- Shows two status lights on the front of a drive carrier, and should look dark when they are off.
- Datum: drive's middle (x), steel front wall's face (y, rearward), underside of the carrier's bezel (z).
- Seat: a slot in a black moulding, x -36.8 to -32.5, z 1.1 to 15.7, from y -9.4 to -8.2, its lower right corner cut off by 1 mm.
- The slot's floor has two windows, x -36.8 to -33.45 and 2.1 high, at z 4.2 and 12.6.
- Behind them the steel has ports 1.8 high, open left of x -34.6, from y 0 to 1.6.
- Light arrives at y 1.9 from two guide tips, x -36.55 to -35.3 and 1.4 high, at the same heights.
- Fitted from the front; no load beyond a fingertip. 500,000 a year.

The light has to cross about 11 mm from the guide tips to the front, through two sets of openings. I make plate and legs in one piece of clear PC, so there is no second joint to lose light in.

Each leg starts 1.4 × 1.5 at the guide, a little larger than the tip it faces and 0.2 away, and widens to 3.05 × 1.9 at the plate. The taper spreads the light, passes the steel ports without touching and draws cleanly from a polished core.

The plate is 4.0 × 14.3 and 1.1 thick, with 0.15 of clearance round it, and lies 0.1 below the surrounding face, where it is less likely to be scuffed. The cut corner lets it go in only one way up. It is bonded to the slot's floor.

Only the front gets the smoked lacquer, through a mask; on the legs it would swallow the light.

CAD program (CadQuery, mm):

```python
"""Indicator face. Clear, with a thin smoked lacquer on its front alone, in which the symbols are etched."""

import cadquery as cq

HEIGHT, FRONT = 16.8, -9.4
MID = HEIGHT / 2
PLAY = 0.2
SLIP = 0.1
BAY = 70.3 / 2
LIGHT_ZS = (MID - 4.2, MID + 4.2)
TIP_LEFT = -36.55
TIP_Y = 1.9
TIP_HIGH = 1.4
RIM = 1.1
POCKET = 1.2
LAMP_XS, LAMP_CHAMFER, LAMP_GAP = (-36.8, -32.5), 1, 0.15
EDGE = 0.25
LEG_RIGHT, LEG_HIGH = -33.6, 1.9  # the light's legs at their roots


left, right = LAMP_XS[0] + LAMP_GAP, LAMP_XS[1] - LAMP_GAP
low, high = RIM + LAMP_GAP, HEIGHT - RIM - LAMP_GAP
seat = FRONT + POCKET

face = (
    cq.Workplane("XZ", origin=(0, seat, 0))
    .polyline([(left, low), (right - LAMP_CHAMFER, low), (right, low + LAMP_CHAMFER), (right, high), (left, high)])
    .close()
    .extrude(POCKET - 0.1)
    .edges("|Y")
    .edges("<X or >Z")
    .fillet(EDGE)
)

for z in LIGHT_ZS:  # legs that take the light from the pipe's tips
    leg = (
        cq.Workplane("XZ", origin=(0, seat, 0))
        .moveTo((left + LEG_RIGHT) / 2, z)
        .rect(LEG_RIGHT - left, LEG_HIGH)
        .workplane(offset=seat - (TIP_Y - PLAY))
        .moveTo((TIP_LEFT - BAY) / 2, z)
        .rect(-BAY - TIP_LEFT, TIP_HIGH + SLIP)
        .loft()
    )
    face = face.union(leg)

result = face
```
